- A box's rear lip is a folded wedge of 5 mm steel that scrapes loose sand and takes the box's weight when it is set down. This part stiffens the wedge from inside, welded to its leg and blade; seven are spread along it, two of them closing its ends.
- Datum: rear face of the wedge's upright leg, and the ground under its edge.
- Leg: lower edge 22 mm up.
- Blade: slopes down rearward at 35 degrees. Its underside would meet the leg's face 91.5 mm up; the inside bend radius is 10 mm. The edge touches the ground 138 mm behind the leg.
- Only that edge may touch the ground.
- Load: up to 1.9 kN upward at one spot of the edge, as on a stone.
- Wet sand, salt, snow.
- 7,000 a year.

Under a single stone the blade would bend up about its fold, so each plate ties it back to the leg through its welds. A triangle fills the wedge: about 123 mm long under the blade, and 48 mm high where it meets the leg below the fold.

If one plate took the whole load with no help from the fold, 1,900 N × 138 mm on its 1,170 mm³ would give 224 MPa at the leg, just under the yield of S235. The fold shares the bending, so 3 mm S235 will do, and laser cutting makes it in one step.

The lower edge runs from the leg's own edge, 22 mm up, to 3.6 mm above the ground at the tip, so the blade's edge always lands first. The top corner is rounded to 11 mm to clear the 10 mm bend, and the tip to 1 mm. The same piece serves as end plate and inner rib.

The model, in CadQuery:

```python
"""Lip end. y runs rearward from the leg's front face, 5 mm ahead of the datum; z = 0 is the ground."""

from math import cos, radians, tan
import cadquery as cq

T = 3
LIP_R = 10
BASE_Z = 20  # the box's underside hangs so far above the lip's edge, which lands first
LIP_T, LIP_REACH, LIP_SLOPE, LIP_LAND = 5, 143, 35, 1
LIP_PEAK = LIP_LAND + LIP_REACH * tan(radians(LIP_SLOPE))  # where its outer faces would meet
LIP_LEG_Z = BASE_Z + 2  # lower edge of the lip's bolted leg

slope = radians(LIP_SLOPE)
top = LIP_PEAK - LIP_T / cos(slope) - LIP_T * tan(slope)
end = (
    cq.Workplane("YZ")
    .polyline([(LIP_T, LIP_LEG_Z), (LIP_T + (top - T) / tan(slope), T), (LIP_T, top)])
    .close()
    .extrude(T / 2, both=True)
    .edges("|X").edges(">Z").fillet(LIP_R + 1)
    .edges("|X").edges(">Y").fillet(1)
)

result = end
```
